- Covers the two moving leg joints behind a simulator's seat, so that hands and clothes don't get in from above or from the sides.
- It fits on a sloping steel plate. Datum: two M8 bolts, 110 mm apart, which also hold the shoulder belts' anchors on the plate's far side.
- The joints are 56 mm below the bolt line, 38 mm to each side, with their pins 76 mm out from the plate.
- A 50 mm tube runs down each side of the plate. Its capped end lies 38 mm below the bolts at the tube's outer edge and 48 mm below at its inner edge. Above it the plate's own edge is only 80 to 92 mm from the middle. The tube's outer edge is 144 mm from the middle at 45 mm below the bolts, and 159 mm at 124 mm below. The tubes stand 17 mm out in front of the plate and reach 33 mm behind its face.
- The legs swing below and behind: stay within 95 mm of the plate.
- No load but knocks. 40 a year.

The legs need the space below and behind, so this is a roof with two cheeks, open on those sides. It is one piece of 2 mm 5052-H32, laser cut and folded, light because it rides on the moving frame.

The roof is 330 mm wide and reaches 85 mm out, past the joint pins at 76 mm. That width puts the cheeks outside the tubes, with about 4 mm left at the lowest point, where the tubes have spread most. The cheeks run on 26 mm behind the plate's face, so they also cover the gap beside the tubes from the sides.

A tab no wider than the plate would leave an opening above the end of each tube, about 70 mm wide and 70 mm high, between the plate's edge and the cheek. A hand would get in there from the seat's side and reach a moving joint. So the tab is 320 mm wide, and outside the middle 160 mm it runs down to 5 mm above the tubes' caps: 43 mm below the bolts at the plate's edge, and 33 mm below at the tube's outer edge. It ends 3 mm short of each cheek.

Between each tube and its cheek a slot stays open, 21 mm wide at the top and 4 mm at the bottom. Fingers fit into its top, but a hand doesn't. From there the middle of the joint is 115 mm further in and 84 mm further out, so over 140 mm away and out of a finger's reach.

The tab folds down from the roof onto the plate and takes the two belt bolts through 9 mm holes. No extra fixings are needed. The belts pull on their own anchors, and the tab is only clamped in the joint.

The part in FreeCAD (millimetres):

```python
"""Node hood. The origin lies on the plate's face, midway between the bolts and 30 mm above their line, at the roof's underside; y runs out from the plate and z up along it."""

import FreeCAD as App
import Part
from FreeCAD import Vector

BEND_RADIUS = {1.5: 1.5, 2: 2, 3: 4, 4: 5, 5: 6.5, 6: 9, 8: 12}  # inside, by thickness
CLEAR = {3: 3.4, 4: 4.5, 5: 5.5, 6: 6.6, 8: 9, 12: 13}  # clearance holes, by thread
HOOD_T, HOOD_W, HOOD_V, HOOD_OUT, HOOD_BOLTS = 2, 330, 52, 85, [(-55, 20), (55, 20)]


def polygon(points):
    """A flat face with a closed outline."""
    return Part.Face(Part.makePolygon([*points, points[0]]))


def node_hood():
    half, radius = HOOD_W / 2, BEND_RADIUS[HOOD_T]
    setback = radius + HOOD_T  # from the outside of a bend to where the flat walls begin
    underside = HOOD_V - HOOD_T
    top = HOOD_V - setback  # upper edge of the flat part of the flanges

    roof = Part.makeBox(HOOD_W - 2 * setback, HOOD_OUT - setback, HOOD_T, Vector(setback - half, setback, 0))

    tab = [(80, 0), (80, -25.5), (160, -9.5), (160, top)]  # half of it; its lower edge runs 5 mm above the side tube's cap, to keep hands out
    outline = tab + [(-t, v) for t, v in tab[::-1]]
    plate = polygon([Vector(t, 0, v - underside) for t, v in outline]).extrude(Vector(0, HOOD_T, 0))
    for t, v in HOOD_BOLTS:
        plate = plate.cut(Part.makeCylinder(CLEAR[8] / 2, HOOD_T + 2, Vector(t, -1, v - underside), Vector(0, 1, 0)))
    section = polygon([Vector(x, setback, z) for x, z in [(-160, 0), (160, 0), (160, HOOD_T), (-160, HOOD_T)]])
    plate_bend = section.revolve(Vector(0, setback, -radius), Vector(1, 0, 0), 90)

    # The cheek's sloping edges, where they meet the bend
    back = 4 - (4 + 26) * setback / 14
    front = HOOD_OUT - 6 * setback / (HOOD_V + 84)
    outline = [(top, back), (top, front), (-84, HOOD_OUT - 6), (-104, -26), (HOOD_V - 14, -26)]
    cheek = polygon([Vector(half - HOOD_T, out, v - underside) for v, out in outline]).extrude(Vector(HOOD_T, 0, 0))
    section = polygon([Vector(half - setback, y, z) for y, z in [(setback, 0), (front, 0), (front, HOOD_T), (setback, HOOD_T)]])
    cheek_bend = section.revolve(Vector(half - setback, 0, -radius), Vector(0, 1, 0), 90)

    sides = [cheek, cheek_bend]
    sides += [side.mirror(Vector(0, 0, 0), Vector(1, 0, 0)) for side in sides]
    return roof.multiFuse([plate_bend, plate, *sides]).removeSplitter()


result = node_hood()
Part.show(result)
```
